Please cover the upper arm's metal frame, front and back, on both arms. That makes four covers per robot, 800 a year.

Datum: the shoulder's roll axis (y) where it meets the arm's axis (z, up). The frame has a plate in front and one behind, outer faces at y ±49, 74 mm wide, both with M3 threads at (±20, −100). Screw heads stand 5 mm proud of them at (±26, −131), 8.5 mm across, and 4 mm proud within 28 mm of the roll axis. In front, a 4 mm cable comes out on the roll axis and runs down the middle of the plate to z −52, up to 2 mm proud.

The shoulder, 112 mm across and 84 mm deep, swings between the plates. Below, the next limb turns at z −161. An outer lid, 83 mm wide with a round top about the roll axis, lies on each cover at y ±51. It has 3 mm pegs at (±33, 0) and (±33, −148), whose rubber bushes need 4.5 mm holes. Expect knocks against door frames.

Front and back of the frame match, so one shape can serve all four places: the back cover is the front one turned half round. At 800 a year from one tool, moulding in PC-ABS pays.

The wall is 2 mm, so the shell rests directly on the plate at 49 mm and gives the lid its flat at 51 mm. Two M3 screws hold it. An oblong window of 29 mm radius clears the heads round the roll axis and, down to z −54, the cable, and two 10 mm holes clear the other heads; the lid hides them all. An ear rises over the shoulder, and the flanks stop at z −62, 6 mm below the shoulder's round.

A knock would push the long seams apart. Ribs on each flank reach 3 mm into the other half. They stand at different heights left and right, so that two equal halves interlock instead of colliding.

The model, in CadQuery:

```python
"""Upper arm shell."""

import math
import cadquery as cq

TWIST_Z = -161
WALL, PANEL, DRAFT, SEAM = 2, 3, 1, 0.5  # limb shells, large panels, degrees, gap between covers
PEG_SEAT = 4.5
RIB, RIB_T, TONGUE = 3.5, 1.2, 3  # ribs within the shells, and how far their ends reach into the other half
SHOULDER_HALF = 42
ARM_HALF = 45
ARM_DEPTH = 48
ARM_R = 24
ARM_TOP = -61
ARM_BED = 51
BED_R = 44
ARM_NOTCH_R = 12
ARM_RIBS = [(1, -72), (1, -122), (-1, -78), (-1, -116)]  # flank and height
GEAR = 21  # depth of the reducer
FLANGE = 5
ARM_TIE_X = 26
ARM_SHELL_SCREWS = [(-20, -100), (20, -100)]
SCREW_HOLE = 3.4  # clearance for M3
ARM_PEGS = [(x, z) for x in (-33, 33) for z in (0, -148)]
LEAN, LEAST_DRAFT = math.tan(math.radians(DRAFT)), 0.55
SLIGHT = math.tan(math.radians(LEAST_DRAFT))
TWIST_SEAT = TWIST_Z + GEAR + FLANGE


def half_section(half, depth, r, z, length):
    """The front half of a limb, its flanks drafted from the parting at y = 0."""
    foot = half - LEAN * depth
    return (
        cq.Workplane("XY", origin=(0, 0, z))
        .polyline([(half, 0), (-half, 0), (-foot, -depth), (foot, -depth)])
        .close()
        .extrude(length)
        .edges("|Z")
        .edges("<Y")
        .fillet(r)
    )


def cushion(r, back, front, edge, low, t=0):
    """A drafted pad from low up to its round end about z = 0, with a round edge; with t, the room within a wall so thick, which has its edge chamfered."""
    r, front, edge = r - t, front - t, edge - t
    rim = (r - LEAN * (front - back), -front)
    section = (
        cq.Sketch()
        .polygon([(0, -front), rim, (r, -back), (0, -back), (0, -front)])
        .vertices(cq.selectors.NearestToPointSelector((rim[0], rim[1], 0)))
    )
    section = section.chamfer(edge) if t else section.fillet(edge)
    section.reset()
    nose = cq.Workplane("XY").placeSketch(section).revolve(180, (0, 0, 0), (0, -1, 0))
    flank = cq.Workplane("XY").placeSketch(section).extrude(low)
    return nose.union(flank).union(flank.mirror("YZ"))


def upper_arm_form(t=0):
    """Half of the upper arm, with the ear that lies over the shoulder."""
    low = TWIST_Z + SEAM - bool(t)
    body = half_section(ARM_HALF - t, ARM_DEPTH - t, ARM_R - t, low, ARM_TOP + bool(t) - low)
    return body.union(cushion(BED_R + 0.5, 20, ARM_BED, 3, low, t))


def upper_arm_gap():
    """The room between the ears, in which the shoulder swings."""
    return (
        cq.Workplane("YZ")
        .polyline([(5, ARM_TOP - 1), (5, 60), (-SHOULDER_HALF - 1, 60), (-SHOULDER_HALF - 1, ARM_TOP - 0.2)])
        .close()
        .extrude(60, both=True)
        .edges(cq.selectors.NearestToPointSelector((0, -SHOULDER_HALF - 1, ARM_TOP - 0.2)))
        .fillet(ARM_NOTCH_R)
    )


def seam_rib(form, x, z, depth):
    """A drafted rib within a front half, on the wall whose inside is at x. Its end passes the parting and keys the other half."""
    grow = SLIGHT * depth
    rib = (
        cq.Workplane("XZ", origin=(x, 0, z))
        .moveTo((PANEL - RIB) / 2, 0)
        .rect(PANEL + RIB, RIB_T)
        .workplane(offset=depth)
        .moveTo((PANEL - RIB) / 2 - grow, 0)
        .rect(PANEL + RIB + 2 * grow, RIB_T + 2 * grow)
        .loft(ruled=True)
        .intersect(form)
    )
    tongue = cq.Workplane("XY").box(RIB - 0.3, TONGUE, RIB_T, centered=False).translate((x - RIB, 0, z - RIB_T / 2))
    return rib.union(tongue)


shell = upper_arm_form().cut(upper_arm_form(WALL)).cut(upper_arm_gap())

middle = upper_arm_form(WALL / 2)
for side, z in ARM_RIBS:
    rib = seam_rib(middle, ARM_HALF - WALL, z, ARM_BED)
    shell = shell.union(rib if side > 0 else rib.mirror("YZ"))

bed = cq.Workplane("XZ", origin=(0, -ARM_BED, 0))
shell = shell.cut(bed.pushPoints([(0, -12.5)]).slot2D(25 + 2 * 29, 2 * 29, 90).extrude(-WALL))
for spots, d in (
    ([(-ARM_TIE_X, TWIST_SEAT + 4), (ARM_TIE_X, TWIST_SEAT + 4)], 10),
    (ARM_SHELL_SCREWS, SCREW_HOLE),
    (ARM_PEGS, PEG_SEAT),
):
    drills = cq.Workplane("XZ", origin=(0, -ARM_BED, 0)).pushPoints(spots).circle(d / 2).extrude(-WALL)
    shell = shell.cut(drills)

result = shell
```
